Close the top of a greased toy-size gearbox. Datum: output shaft's axis, z from the floor. The case ends at z 39.2, the motor's axis.
- Screws, 2.3: (0, 15), (15.4, −17), (−19, −4.8), (−38, −5.4), (−38, −34.6). Locating pegs, 1.6: (14, 1), (−4, −27).
- Motor along x: −40.4 to −15.4, y −20; 20.1 wide, 15.1 high, end bosses 6.1. Two terminals, 2 high, stick out of its left end to x −43.4, at y −26.6 and −13.4, z 39.2. Worm: 6 across, to x −3.
- Output gear: 19.2 across, hub top z 39.2; its 2.5 stem ends at z 44.
- Worm wheel at (−6, −10.4): 15 across, rim 10 across inside, rim top z 40.8, web top z 39.2, hub 4.5 across to z 42.7. Its 2 mm shaft runs on up to a gear with its underside at z 45.1. At stall the small pinion under it takes 9 N at its teeth, and 0.7 N acts along its axis.
- An idler, bore 4.8, must turn at (6, −10.4), z 45.1 to 50.9.

200,000 yearly.

Three axes need support, and all of them can stand in one ABS moulding with 1.2 mm walls, drawn along the shafts.

The inner roof is at z 43.4, which clears the worm wheel's hub by 0.7 mm. A ring 8 mm across hangs from it to z 39.4. It stops the wheel by its web, with 0.2 mm of play, so the hub's end stays free. The 2 mm shaft runs in a 2.2 mm bore through a raised pad that ends 0.1 mm under the gear above.

A boss comes down round the output stem with a 2.7 mm bore and stops 0.7 mm above the output gear's hub.

The idler turns on a post moulded on the roof, 4.6 mm at its foot and 0.2 mm taller than the gear. A flanged screw in its end keeps the gear on. Two holes fit the case's pegs and line up the bores before the five screws are driven.

The model, in CadQuery:

```python
"""Gearbox cover."""

import math
import cadquery as cq

DRAFT, RIB_DRAFT = 1, 0.6
WALL = 1.4
THIN = 1.2
PILOT = 1.8
CLEAR = 2.6
BOSS = 4.6
EAR = 5.8
RUN = 0.2
END_PLAY = 0.2
LEAD_IN = 0.3
GATE_ROOM = 0.7  # over the end of a gear's hub that carries the gate's vestige
WELL_ROOF = 29
WELL_TOP = WELL_ROOF + WALL
AXLE_D = 2
STEM_D = 2.5
MODULE = 0.5
WORM_GAP = 0.1
WORM_TEETH, SMALL_TEETH, OUTPUT_TEETH, PULLEY_TEETH = 28, 11, 37, 24
WORM_D = 5
PAIR_X = MODULE * PULLEY_TEETH / 2
PAIR_Y = -math.sqrt((MODULE * (SMALL_TEETH + OUTPUT_TEETH) / 2) ** 2 - PAIR_X**2)
MOTOR_X, MOTOR_Y = -15.4, PAIR_Y - (MODULE * WORM_TEETH + WORM_D) / 2 - WORM_GAP
MOTOR_D = 20.1
MOTOR_FLATS = 15.1
MOTOR_L = 25
MOTOR_BOSS = 6.1
MOTOR_TAB = 6.6
MOTOR_Z = WELL_TOP + THIN + MOTOR_FLATS / 2 + 0.05
GEAR_ROOF = 43.4
GEAR_ROOM, GEAR_CORNER = (MOTOR_X + THIN, 10.8, -23.8, 10.6), 2  # left, right, rear, front; the corner stays clear of the worm
GEARBOX_SCREWS, MOTOR_SCREWS = ((0, 15), (15.4, -17), (-19, -4.8)), ((-38, MOTOR_Y + 14.6), (-38, MOTOR_Y - 14.6))
GEARBOX_DOWELS, DOWEL_D = ((14, 1), (-4, -27)), 1.6
THRUST_RING = 8  # under the cover; it holds the worm wheel down by its web
BELT_Z = 49.2
PULLEY_W = 3.4
PULLEY_TOP = BELT_Z + PULLEY_W / 2
PAIR_FOOT = GEAR_ROOF + THIN + 0.5


def lean(high, angle=DRAFT):
    return abs(high) * math.tan(math.radians(angle))


def rod(d, z0, z1):
    return cq.Workplane("XY", origin=(0, 0, min(z0, z1))).circle(d / 2).extrude(abs(z1 - z0))


def taper(d0, z0, d1, z1):
    (z0, d0), (z1, d1) = sorted(((z0, d0), (z1, d1)))
    return cq.Workplane(obj=cq.Solid.makeCone(d0 / 2, d1 / 2, z1 - z0, cq.Vector(0, 0, z0)))


def peg(d, root, tip, angle=DRAFT):
    """A boss, or the hole of a core pin: d across at its tip, and wider by its draft at the root."""
    return taper(d + 2 * lean(tip - root, angle), root, d, tip)


def bore(d, mouth, end):
    """A straight hole with a lead-in at its mouth."""
    lead_in = taper(d + 2 * LEAD_IN, mouth, d, mouth + math.copysign(LEAD_IN, end - mouth))
    return rod(d, mouth, end).union(lead_in)


def tapered(outline, root, tip, angle=DRAFT):
    """The outline at height root, narrowing by its draft toward tip."""
    return cq.Workplane("XY", origin=(0, 0, root)).placeSketch(outline).extrude(tip - root, taper=angle)


def oblong(left, right, rear, front, radius=0, more=0):
    outline = (
        cq.Sketch()
        .push([((left + right) / 2, (rear + front) / 2)])
        .rect(right - left + 2 * more, front - rear + 2 * more)
        .reset()
    )
    if radius:
        outline = outline.vertices().fillet(radius + more).reset()
    return outline


def pilot(mouth, end):
    """The hole for a thread-forming screw: drafted, and PILOT across in the middle of the thread."""
    hole = peg(PILOT - 2 * lean(abs(end - mouth) - 3, RIB_DRAFT), mouth, end, RIB_DRAFT)
    return hole.union(taper(PILOT + 2 * LEAD_IN, mouth, PILOT, mouth + math.copysign(LEAD_IN, end - mouth)))


def gear_room(more=0):
    return oblong(*GEAR_ROOM, radius=GEAR_CORNER, more=more)


def motor_room(more=0):
    return oblong(MOTOR_X - MOTOR_L - 0.1, MOTOR_X, MOTOR_Y - MOTOR_D / 2 - 0.05, MOTOR_Y + MOTOR_D / 2 + 0.05, more=more)


def motor_seats():
    """For both bearing bosses of a 130 motor, and its terminals."""
    bosses = (
        cq.Workplane("YZ", origin=(MOTOR_X - MOTOR_L - 3, MOTOR_Y, MOTOR_Z))
        .circle((MOTOR_BOSS + 0.1) / 2)
        .extrude(MOTOR_L + 6)
    )
    terminals = (
        cq.Workplane("XY", origin=(MOTOR_X - MOTOR_L, MOTOR_Y, MOTOR_Z))
        .pushPoints([(0, -MOTOR_TAB), (0, MOTOR_TAB)])
        .box(6, 2.4, 3.2)
    )
    return bosses.union(terminals)


def lug(x, y, angle, wide):
    """A round ear at x, y with its root running off at the angle."""
    along = (math.cos(math.radians(angle)), math.sin(math.radians(angle)), 0)
    return (
        cq.Workplane(cq.Plane((x, y, MOTOR_Z), along, (0, 0, 1)))
        .moveTo(0, -wide / 2)
        .lineTo(7, -wide / 2)
        .lineTo(7, wide / 2)
        .lineTo(0, wide / 2)
        .threePointArc((-wide / 2, 0), (0, -wide / 2))
        .close()
        .extrude(WALL)
    )


def gearbox_half(gear_end, motor_end):
    """One half of the gearbox from the motor's axis to the given inner faces, with its lugs and the motor's seats."""
    half = tapered(gear_room(THIN), MOTOR_Z, gear_end + THIN)
    half = half.union(tapered(motor_room(THIN + 0.2), MOTOR_Z, motor_end + THIN))
    for (x, y), angle in zip((*GEARBOX_SCREWS, *GEARBOX_DOWELS, *MOTOR_SCREWS), (-90, 180, -45, 180, 90, -90, 90)):
        wide = DOWEL_D + 2 * THIN if (x, y) in GEARBOX_DOWELS else EAR
        half = half.union(lug(x, y, angle, wide))
    return (
        half.cut(tapered(gear_room(), MOTOR_Z, gear_end))
        .cut(tapered(motor_room(0.1), MOTOR_Z, motor_end, RIB_DRAFT))
        .cut(motor_seats())
    )


def make_gearbox_cover():
    top = GEAR_ROOF + THIN
    joint = cq.Workplane("XY", origin=(0, 0, MOTOR_Z))
    cover = (
        gearbox_half(GEAR_ROOF, 2 * MOTOR_Z - WELL_TOP - THIN)
        .cut(joint.pushPoints([*GEARBOX_SCREWS, *MOTOR_SCREWS]).circle(CLEAR / 2).extrude(WALL))
        .cut(joint.pushPoints(list(GEARBOX_DOWELS)).circle((DOWEL_D + 0.1) / 2).extrude(WALL))
        .union(peg(STEM_D + 2 * THIN + 0.4, GEAR_ROOF, MOTOR_Z + GATE_ROOM))
        .cut(bore(STEM_D + RUN, MOTOR_Z + GATE_ROOM, top))
    )
    for x in (PAIR_X, -PAIR_X):
        cover = cover.union(rod(BOSS + 2, top, PAIR_FOOT - 0.1).translate((x, PAIR_Y, 0)))

    wheel = (-PAIR_X, PAIR_Y, 0)
    cover = (
        cover.union(peg(THRUST_RING, GEAR_ROOF, MOTOR_Z + END_PLAY).translate(wheel))
        .cut(peg(THRUST_RING - 2 * THIN, MOTOR_Z + END_PLAY, GEAR_ROOF).translate(wheel))
        .cut(bore(AXLE_D + RUN, GEAR_ROOF, PAIR_FOOT).translate(wheel))
    )

    idler = (PAIR_X, PAIR_Y, 0)  # the idler's post
    post = peg(BOSS - 2 * lean(PULLEY_TOP - top, RIB_DRAFT), top, PULLEY_TOP + END_PLAY, angle=RIB_DRAFT)
    return cover.union(post.translate(idler)).cut(pilot(PULLEY_TOP + END_PLAY, top).translate(idler))


result = make_gearbox_cover()
```
